A 200-step hybrid motor has two toothed rotor stacks, each 4.8 mm long, one on either side of an axially magnetised ring 7 mm outside and 3 mm inside, and this sheet builds both of them. They sit on a 2.98 mm shaft with two flats 2.19 mm apart, in a stator bore of 7.7 mm whose teeth are 7.2° apart and 0.16 mm wide at the tip; the second stack must stand half a tooth from the first, the radial gap is to be 0.04 mm, and the rotor gives up to 12 mN·m. Yearly need is 144,000 sheets.

One sheet for both stacks means one die, so the half-tooth shift has to come from the sheet itself. The 50 teeth stand a quarter pitch, 1.8°, off the flats of the bore. Turned over, the same sheet stands 3.6° away, which is half a tooth. A 0.5 mm mark hole shows which side is up.

The bore is 3 mm with flats 2.2 mm apart. The 0.01 mm of play at the flats lets a sheet turn by about 0.3° at most.

Sheets are stamped from 0.2 mm electrical steel, 24 to a stack. The outside is ground to 7.62 mm h6 after bonding on the shaft, because stamped edges alone wouldn't keep a 0.04 mm gap. A sheet stamped at that size would leave nothing to grind, though it can sit 0.01 mm off centre on the 2.98 mm shaft. So the die cuts the outside at 7.7 mm, which leaves 0.04 mm a side to grind, and still 0.03 mm where a sheet sits off centre. The model has this stamped size. The tooth gaps are stamped 0.28 mm deep. After grinding they are 0.24 mm deep, about 0.31 mm wide at the rim and 0.24 mm at the floor, so the tips are 0.17 mm wide, close to the stator's.

The model, in FreeCAD:

```python
"""Rotor lamination."""

import FreeCAD as App
import Part
from FreeCAD import Vector
from math import cos, radians, sin, sqrt

SHEET = 0.2
BORE = 7.7
TOOTH_GAP, GAP_FLOOR, TOOTH_DEPTH = 0.32, 0.24, 0.24  # on stator and rotor: the tips are a third of the pitch, and the roots wider
ROTOR_TEETH = 50
TOOTH_ANGLE = 360 / ROTOR_TEETH
AIR_GAP = 0.04
ROTOR_D = BORE - 2 * AIR_GAP  # h6, ground after bonding on the shaft
GRIND = 0.04  # left on each side for that
STAMPED_D = ROTOR_D + 2 * GRIND
ROTOR_BORE = 3
ROTOR_FLATS = 2.2
MARK_D, MARK_R, MARK_ANGLE = 0.5, 2.8, 45


def polar(r, angle):
    return r * cos(radians(angle)), r * sin(radians(angle))


def both_sides(points):
    return [(x, -y) for x, y in points] + points[::-1]


def rotor_gap():
    """The gap between two rotor teeth, on +x. It runs on past the stamped outside."""
    return both_sides([(ROTOR_D / 2 - TOOTH_DEPTH, GAP_FLOOR / 2), (BORE / 2, TOOTH_GAP / 2), (STAMPED_D / 2 + 0.1, TOOTH_GAP / 2)])


def two_flats(d, flats):
    r, y = d / 2, flats / 2
    x = sqrt(r**2 - y**2)
    a, b, c, e = Vector(x, -y, 0), Vector(x, y, 0), Vector(-x, y, 0), Vector(-x, -y, 0)
    return Part.Face(Part.Wire([
        Part.Arc(a, Vector(r, 0, 0), b).toShape(),
        Part.LineSegment(b, c).toShape(),
        Part.Arc(c, Vector(-r, 0, 0), e).toShape(),
        Part.LineSegment(e, a).toShape(),
    ]))


points = [Vector(x, y, 0) for x, y in rotor_gap()]
gap = Part.Face(Part.makePolygon(points + points[:1])).extrude(Vector(0, 0, SHEET))

cuts = [gap.rotated(Vector(0, 0, 0), Vector(0, 0, 1), (i + 1 / 4) * TOOTH_ANGLE) for i in range(ROTOR_TEETH)]
cuts.append(two_flats(ROTOR_BORE, ROTOR_FLATS).extrude(Vector(0, 0, SHEET)))
cuts.append(Part.makeCylinder(MARK_D / 2, SHEET, Vector(*polar(MARK_R, MARK_ANGLE), 0)))

sheet = Part.makeCylinder(STAMPED_D / 2, SHEET).cut(cuts)

result = sheet
Part.show(result)
```
